The thumb of a robot hand needs a soft face to pinch objects with 10 N.

Datum: pivot axis of the thumb's last segment, along x; z toward the end of the thumb, −y toward the gripped object.
- It sits on a hard nylon core. The core's back ends in a seam at about y = −0.9 to −1.7 from z = 10 up; below that it runs back to y = 0 at z = 5. A central spine, 3.3 mm wide at y = 0 and 2.9 mm at its front, reaches forward to y = −12.4 at z = 5, −12.1 at z = 10, −10.6 at z = 15.5 and −7.6 at z = 20.5, where its corner is rounded by 1.5 mm.
- The core's cheeks, 11.5 mm wide, carry rivets at y = 0, z = 0 and y = −11.4, z = 1.2. Their heads must stay free.
- The segment turns 44° toward the gripping side. There it meets the thumb's fixed sleeve, whose front rim is at y = −15 to −14, z = −5.6.
- 1,000 a year, dry indoor use.

A pinch wants rubber that gives a little and then stops. I mould silicone over the core, with 2.6 mm of it in front of the spine and the flanks of the spine buried for hold. The spine thins toward the grip, so it hooks nothing: the core must be primed, and the bond on those flanks does the holding.

The heel is the tight spot. Cut square, it would swing about 1.5 mm into the sleeve's rim at full bend. I bevel it at 45° from y = −11.7, z = 4.55, which leaves about 0.8 mm. Round the two rivets the skin is cut back in hollows, so their heads stay free.

The face is 14.6 mm wide near the root and rounds off to a blunt end 25.9 mm from the pivot. Seven staggered rows hold 32 pimples. Each is part of a 1 mm radius ball standing about 0.3 mm proud: enough to bite on a smooth object, and shallow enough to leave the mould easily.

The part in CadQuery (millimetres):

```python
"""Thumb pad."""

import math
import cadquery as cq

TIP_PIVOT, TIP_PIN = (4.4, 73), (-7, 74.2)
FAR = 150
EAR_R = 3
LUG_WIDTH, ROOT_TOP = 3.2, 6.4
THUMB_ROWS = [(0, 7.3, -14.4, 3.6, 0), (5, 7.3, -15, 2.9, 0), (10, 7, -14.7, 1.9, -0.9), (15.5, 6.5, -13.2, 1.1, -1.7),
              (20.5, 5.5, -10.6, 1, -1.6), (23.8, 4.1, -7.6, 0.5, -1.4), (25.4, 2.2, -4.8, -0.7, -1.3), (25.9, 0.8, -3.3, -1.8, -1.3)]
THUMB_CHEEKS = (11.5, 6.3)
THUMB_HEEL, HEEL_BEVEL = (-11.7, 4.55), 45  # from this edge the pad's heel is bevelled, clear of the sleeve's rim when the thumb is bent
SPINE_COVER = 2.6  # the rubber before a tip's spine


def side_plane(half):
    """A (y, z) workplane at x = -half."""
    return cq.Workplane("YZ", origin=(-half, 0, 0))


def outline(half, points):
    """A prism from x = -half to half on a closed outline through (y, z)."""
    return side_plane(half).polyline(points).close().extrude(2 * half)


def band(half, *eyes):
    """A prism on what a belt round these circles (y, z, radius) encloses, anticlockwise; a negative radius is a hollow corner, 0 a sharp one."""
    runs = []
    for (u0, v0, r0), (u1, v1, r1) in zip(eyes, eyes[1:] + eyes[:1]):
        way = math.atan2(v1 - v0, u1 - u0) + math.asin((r0 - r1) / math.hypot(u1 - u0, v1 - v0))
        side = cq.Vector(math.sin(way), -math.cos(way))
        runs.append((cq.Vector(u0, v0) + side * r0, cq.Vector(u1, v1) + side * r1))
    belt = side_plane(half).moveTo(runs[0][0].x, runs[0][0].y)
    for (_, end), (following, _) in zip(runs, runs[1:] + runs[:1]):
        belt = belt.lineTo(end.x, end.y)
        if (following - end).Length > 1e-6:
            belt = belt.tangentArcPoint(following, relative=False)
    return belt.close().extrude(2 * half)


def slope(degrees):
    return math.tan(math.radians(degrees))


def blend(rows, knots, at):
    """The row at a place between the given ones, on curves that never overshoot them."""
    rates = [[(v - u) / (k1 - k0) for u, v in zip(a, b)] for a, b, k0, k1 in zip(rows, rows[1:], knots, knots[1:])]
    slopes = [rates[0], *([2 * p * q / (p + q) if p * q > 0 else 0 for p, q in zip(a, b)] for a, b in zip(rates, rates[1:])), rates[-1]]
    k = sum(at > knot for knot in knots[1:-1])
    h = knots[k + 1] - knots[k]
    t = (at - knots[k]) / h
    return [(1 + 2 * t) * (1 - t) ** 2 * a + t * (1 - t) ** 2 * h * p + t * t * (3 - 2 * t) * b + t * t * (t - 1) * h * q
            for a, b, p, q in zip(rows[k], rows[k + 1], slopes[k], slopes[k + 1])]


def oval(a, b, fullness, degrees):
    """A point of a superellipse."""
    c, s = math.cos(math.radians(degrees)), math.sin(math.radians(degrees))
    r = (abs(c) ** fullness + abs(s) ** fullness) ** (-1 / fullness)
    return a * r * c, b * r * s


def lofted(point, stations, count=24, seam=90):
    """A smooth solid through the closed sections point(station, degrees)."""
    rings = [[point(s, seam + 360 * k / count) for k in range(count)] for s in stations]
    return cq.Solid.makeLoft([
        cq.Wire.assembleEdges([cq.Edge.makeSpline(ring, periodic=True, parameters=list(range(count + 1)))])
        for ring in rings
    ])


def steps(low, high, count):
    return [low + (high - low) * k / count for k in range(count + 1)]


def tip_point(rows, share, degrees):
    knots = [0]
    for a, b in zip(rows, rows[1:]):
        knots.append(knots[-1] + math.hypot(b[0] - a[0], 2 * (b[1] - a[1])))
    z, half, front, back, _ = blend(rows, knots, share * knots[-1])
    x, y = oval(half, (back - front) / 2, 3.6 * (1 - share) + 2 * share, degrees)
    return cq.Vector(x, y + (front + back) / 2, z)


def tip_body(rows):
    return lofted(lambda s, a: tip_point(rows, s, a), steps(0, 1, 18), 20, 72)


def behind_seam(rows):
    """The glossy back's side of a tip."""
    seam = [(row[4], row[0]) for row in rows[2:-2]]
    end = (rows[-1][4] + (rows[-1][4] - rows[-3][4]), 2 * rows[-1][0] - rows[-3][0])
    return (
        side_plane(FAR)
        .moveTo(0, 5)
        .spline([*seam, end], tangents=[(0, 1), (end[0] - seam[-1][0], end[1] - seam[-1][1])], includeCurrent=True)
        .lineTo(end[0], FAR)
        .lineTo(FAR, FAR)
        .lineTo(FAR, -FAR)
        .lineTo(0, -FAR)
        .close()
        .extrude(2 * FAR)
    )


def wedge(low, high, half, taper=1):
    """A wall that thins both ways from the parting; a gap has a negative taper."""
    side = [(half - 20 * slope(taper), -20), (half, 0), (half - 20 * slope(taper), 20)]
    points = side + [(-x, y) for x, y in side[::-1]]
    return cq.Workplane("XY", origin=(0, 0, low)).polyline(points).close().extrude(high - low)


def tip_spine(rows):
    """The rib that carries the rubber."""
    inner = rows[1:5]
    corner = (inner[-1][2] + 3, inner[-1][0])
    return (
        outline(3, [(inner[0][2] + SPINE_COVER, 5.5), (1, 5.5), *[(row[4] + 0.8, row[0]) for row in inner[1:]], corner,
                    *[(row[2] + SPINE_COVER, row[0]) for row in inner[-2:0:-1]]])
        .edges(cq.selectors.NearestToPointSelector((0, *corner)))
        .fillet(1.5)
    )


THUMB_TIP_PIN = (TIP_PIN[0] - TIP_PIVOT[0], TIP_PIN[1] - TIP_PIVOT[1])
THUMB_CEILING = 4.1


def tip_root(rows):
    """Cheeks, lug and spine of an outer segment."""
    spine = tip_spine(rows).intersect(wedge(-FAR, FAR, LUG_WIDTH / 2 + 0.05))
    gap = wedge(-5, THUMB_CEILING, THUMB_CHEEKS[1] / 2, -0.7).intersect(
        outline(FAR, [(-20, -5), (20, -5), (20, THUMB_CEILING), (0, THUMB_CEILING - 0.3), (-20, THUMB_CEILING)])
    )
    return (
        band(8, (*THUMB_TIP_PIN, EAR_R - 0.2), (0, 0, EAR_R), (0, ROOT_TOP, 0), (-11.6, ROOT_TOP - 0.2, 0))
        .intersect(wedge(-FAR, FAR, THUMB_CHEEKS[0] / 2, 0.7))
        .cut(gap)
        .union(spine)
    )


def above_root():
    """What the skin of a tip covers: it leaves the pins free."""
    y, z = THUMB_HEEL
    bevel = [(y - 20, z + 20 * slope(HEEL_BEVEL), 0), (y, z, 0)]
    return band(FAR, (20, 4.5, 0), (20, 60, 0), (-30, 60, 0), *bevel, (*THUMB_TIP_PIN, -3.3), (-6.3, 2.2, 1.6), (-0.6, 1, -3.3))


def tip_skin(rows):
    """A tip's outer body with the pimples on its gripping side."""
    size, levels = 1, steps(0.29, 0.7, 6)
    pimples = []
    for k, share in enumerate(levels):
        for degrees in (240, 260, 280, 300) if k % 2 else (230, 250, 270, 290, 310):
            at = tip_point(rows, share, degrees)
            along = (tip_point(rows, share + 0.01, degrees) - at).normalized()
            out = (tip_point(rows, share, degrees + 1) - at).cross(along).normalized()
            place = cq.Plane(origin=at - out * (0.72 * size), xDir=out * -1, normal=along)
            pimples.append(cq.Solid.makeSphere(size, angleDegrees1=-90, angleDegrees2=90).moved(cq.Location(place)))
    return (
        cq.Workplane(obj=tip_body(rows))
        .intersect(above_root())
        .union(cq.Workplane("XY").newObject(pimples))
    )


result = (
    tip_skin(THUMB_ROWS)
    .cut(behind_seam(THUMB_ROWS))
    .cut(tip_root(THUMB_ROWS))
    .cut(wedge(-5, 4.4, THUMB_CHEEKS[0] / 2, 0.7), clean=False)
)
```
